- Closes the grease side of a robot joint's gear toward the motor, and carries the input shaft's rear bearing.
- Datum: the gear's rear face and axis; plus points into the gear.
- Gear: 110 mm across, twelve M4 screws on a 102 mm circle passing through to the housing. Its face is flat for an O-ring of 89 x 1.5 mm.
- Housing: a 110 mm bore with a flat seat.
- Bearing 6805 (25 x 37 x 7) from +1.5 to +8.5 mm, pushed toward the motor with 170 N.
- The shaft is 25 mm, turns at 3,030 rpm, and has a ground seal track from +1 to -4 mm, for a seal of 25 x 32 x 4.
- Room: motor parts begin at -5 mm. The gear's cup is 62 mm inside.
- 12,000 a year.

Bearing and seal must sit true to the gear, so all seats are turned from one 6061 bar and the screw holes drilled afterwards.

Only 5 mm lie between gear and motor. A 4 mm flange uses them, and a hub 42 mm across carries the bearing inside the gear's cup, where there is room. The seal sits behind it, straddling the flange.

The bearing's seat is 0.012 mm tight on the diameter. Aluminium grows away from a steel ring when warm, so the seat ends in a shoulder toward the motor, and the 170 N push keeps the ring against it.

The flange's rim is 0.05 mm under the 110 mm bore. An O-ring groove, 2 mm wide and 1.15 mm deep, closes the joint to the gear. A 1 mm radius eases the corner between hub and flange.

The model, in build123d:

```python
"""Large bearing plate. The gear's rear face, the brief's datum, lies at z = -24 here, and Z points to the motor, against the brief's plus."""

from math import cos, radians, sin
from types import SimpleNamespace
from build123d import *

CLEARANCE = {2: 2.2, 3: 3.4, 4: 4.5, 5: 5.5, 6: 6.6, 8: 9}
LEAD_IN, EDGE = 0.5, 0.3
BEARING_PRESS = 0.006
SLIP = 0.025
BOARD_T = 1.6
MOUNT_T = 2
BOARD_STANDOFF = 10
LID_STANDOFF = 20
STAR_T = 2
SPRING_GAP = 1.2
CLUTCH_WASHER_T = 1
SHIM_T = 1.3  # under the clutch spring: chosen from 1 to 1.6 after running in, by the slip torque; 0.1 changes that by a tenth
REGISTER_GROOVE_W = 1.4
REGISTER_GROOVE = 0.75
REGISTER_LAND = 0.8
BRIM_GROOVE_W = 2
BRIM_GROOVE = 1.15
RING_T = 1.5
RING_GAP = 1.4
RING_HUB_H = 3.4
PIN_HEAD = 2.5
PIN_ROOT = 0.5
PIN_SPRING = SimpleNamespace(wire=0.3, outer=3, coils=18, free=20, fitted=11.5)
SPRING_BORE_L = 9
LID_WALL = 2.2
RECESS_DEPTH = 4.7


def joint_size(**sizes):
    """The sizes of one joint module, with the heights that follow from stacking its parts."""
    s = SimpleNamespace(**sizes)
    s.z_spline = s.z_gear + s.spline_h
    s.z_back = s.z_gear + s.gear_length
    s.z_seat = s.z_back + s.plate_t
    s.z_front_bearing = s.z_gear + s.pilot_h - s.bearing_w
    s.z_front_seal = s.z_front_bearing - SPRING_GAP - EDGE - s.seal_w
    s.z_register_seal = s.z_gear + s.pilot_h - REGISTER_LAND - REGISTER_GROOVE_W / 2
    s.z_cam = s.z_gear + s.pilot_h + 0.5
    s.z_rear_seal = s.z_seat - 1.2 - s.seal_w
    s.z_rear_bearing = s.z_rear_seal - EDGE - s.bearing_w
    s.z_stator = s.z_seat + 1
    s.z_stack = s.z_stator + s.winding
    s.z_shoulder = s.z_stack + s.stack
    s.z_rotor, s.z_rotor_end = s.z_stack - 1, s.z_shoulder + 1
    s.z_sleeve = s.z_shoulder + 1.2
    s.z_winding = s.z_shoulder + s.winding
    s.z_star = s.z_winding + 3.5
    s.z_clutch = s.z_star - CLUTCH_WASHER_T - SPRING_GAP
    s.z_shim = s.z_clutch - SHIM_T
    s.z_snap = s.z_star + STAR_T + CLUTCH_WASHER_T
    s.z_pin = s.z_star - 0.5 - PIN_HEAD
    s.z_pin_boss = s.z_pin - PIN_ROOT
    s.z_spring = s.z_pin - s.pin_shank + SPRING_BORE_L - PIN_SPRING.fitted
    s.pin_bore_l = s.z_pin_boss - s.z_spring + 0.9  # to the drill's point, in whose cone the spring stands
    s.z_mount = s.z_star + 9
    s.z_head = s.z_mount + MOUNT_T
    s.z_motor_ring = s.z_head - RING_GAP - RING_T
    s.z_hub_end = s.z_motor_ring - EDGE
    s.z_tube_bearing = s.z_hub_end - s.tube_bearing.bearing_w
    s.z_output_ring = s.z_head + BOARD_T + RING_GAP + RING_T
    s.z_tube_end = s.z_output_ring + RING_HUB_H
    s.z_board = s.z_head + BOARD_STANDOFF
    s.z_lid_boss = s.z_board + BOARD_T + LID_STANDOFF
    s.z_lid_screw = s.z_lid_boss + LID_WALL
    s.z_lid_edge = s.z_lid_screw + RECESS_DEPTH
    s.rim = Plane(Pos(0, 0, s.z_rim) * Rot(0, -s.rim_slope, 0))
    s.gear_angles = [(k + 0.5) * 360 / s.gear_screws for k in range(s.gear_screws)]
    s.output_angles = [(k + 0.5) * 360 / s.output_screws for k in range(s.output_screws)]
    s.star_r, s.hub_flat = s.pin_r - 2, s.clutch_r - s.snap_depth - 0.15
    s.register_seal_bore, s.brim_seal_bore = 2 * (s.register_r - REGISTER_GROOVE), 2 * (s.spline_r + 2)
    return s


LARGE = joint_size(
    name="Large", r=58, seam=72, z_mouth=-65, z_rim=39, rim_slope=17, blend=6,
    lid_taper=1.5, lid_round=6, post_r=50.5, post_angles=(45, 135, 225, 315),
    # size 25 strain wave gear with its crossed roller bearing
    z_gear=-58, gear_length=34, gear_r=55, spline_r=42.5, spline_h=15, teeth_r=31.8, register_r=32.5, brim_t=3, cam_h=9, roller=3.5,
    screw=4, gear_screws=12, gear_circle=51, gear_screw_l=30, gear_thread=8.5, output_screws=16, output_circle=35.5, output_screw_l=16, output_grip=9, counterbore=7.5,
    # shaft, 6805 bearings and seals
    z_face=-71.5, pilot_h=4.5, plate_t=4, shaft_r=12.5, bearing="6805", bearing_r=18.5, inner_ring_r=14.4, bearing_w=7, seal_r=16, seal_w=4, tube_r=8.5, tube_bore_r=7,
    shaft_bore_r=10, tube_bearing=SimpleNamespace(shaft_r=8.5, inner_ring_r=9.95, bearing_r=13, bearing_w=5),
    # motor, brake and wire ways
    stator_r=42.5, rotor_r=26, hub_r=21, stack=16, winding=6, clutch_r=16, washer_r=23.5, pin_r=48.5, star_ring=19.5, star_root=4.5, star_round=15,
    pin_d=7, pin_shank=18, pin_head_d=11,  # stopped at full speed, the star strikes with 2 kN
    room_r=54.5, post_web=3, mount_r=54.5, board_r=53.5, way_r=50.8, notch_r=42, window=(24, -12, 32),
    # The clutch spring gives 170 N, and is shimmed to slip at 1.35 Nm: 136 Nm on the joint, or 195 when the arm drives the gear, which bears 369 for a moment.
    # DIN 471 ring, DIN 988 shim; 170 N of preload outweigh the gear's 120 N of thrust
    snap_t=1.5, snap_depth=0.85, shim_r=22.5, clutch_spring_r=20.8, clutch_sheet=0.6, clutch_free=2.15, preload_sheet=0.7,
    rated=120, peak=150)
LARGE.pin_angle, LARGE.head_angle, LARGE.lead_angle = 180, 90, 208
LARGE.plugs = {"J1": (-22, 0), "J2": (27, 0), "J3": (-5, -24), "J4": (-36, 16), "J5": (17, 29)}
LARGE.leads = {"J1": 34, "J2": 66, "J3": 38, "J4": 32, "J5": 40}


def polar(r, angle):
    return r * cos(radians(angle)), r * sin(radians(angle))


def circle_of(r, angles, z=0):
    return [(*polar(r, a), z) for a in angles]


def outline(corners, plane=Plane.XY):
    """A polygon. A corner is (u, v), (u, v, chamfer) or (u, v, 0, radius)."""
    with BuildSketch(plane) as sketch:
        Polygon(*[c[:2] for c in corners], align=None)
        for c in (c for c in corners if len(c) > 2):
            corner = sketch.vertices().sort_by_distance((*c[:2], 0))[0]
            chamfer(corner, c[2]) if c[2] else fillet(corner, c[3])
    return sketch.sketch


def section(*corners):
    """Half the section of a round piece: corners are (radius, z)."""
    return outline(corners, Plane.XZ)


def ring_section(inner, outer, z0, z1):
    return section((inner, z0), (outer, z0), (outer, z1), (inner, z1))


def bearing_plate_section(s):
    seat, hub, lip_z = s.bearing_r - BEARING_PRESS, s.bearing_r + 2.5, s.z_rear_seal + s.seal_w
    return section((seat, s.z_rear_bearing, LEAD_IN), (hub, s.z_rear_bearing, EDGE), (hub, s.z_back, 0, 1), (s.gear_r - SLIP, s.z_back, EDGE), (s.gear_r - SLIP, s.z_seat, LEAD_IN),
                   (s.shaft_r + 1, s.z_seat), (s.shaft_r + 1, lip_z), (s.seal_r, lip_z), (s.seal_r, s.z_rear_bearing + s.bearing_w, EDGE), (seat, s.z_rear_bearing + s.bearing_w))


s = LARGE

with BuildPart() as part:
    revolve(bearing_plate_section(s), Axis.Z)
    revolve(ring_section(s.brim_seal_bore / 2, s.brim_seal_bore / 2 + BRIM_GROOVE_W, s.z_back, s.z_back + BRIM_GROOVE), Axis.Z, mode=Mode.SUBTRACT)
    with Locations(*circle_of(s.gear_circle, s.gear_angles, s.z_seat)):
        Hole(CLEARANCE[s.screw] / 2)

result = part.part
```
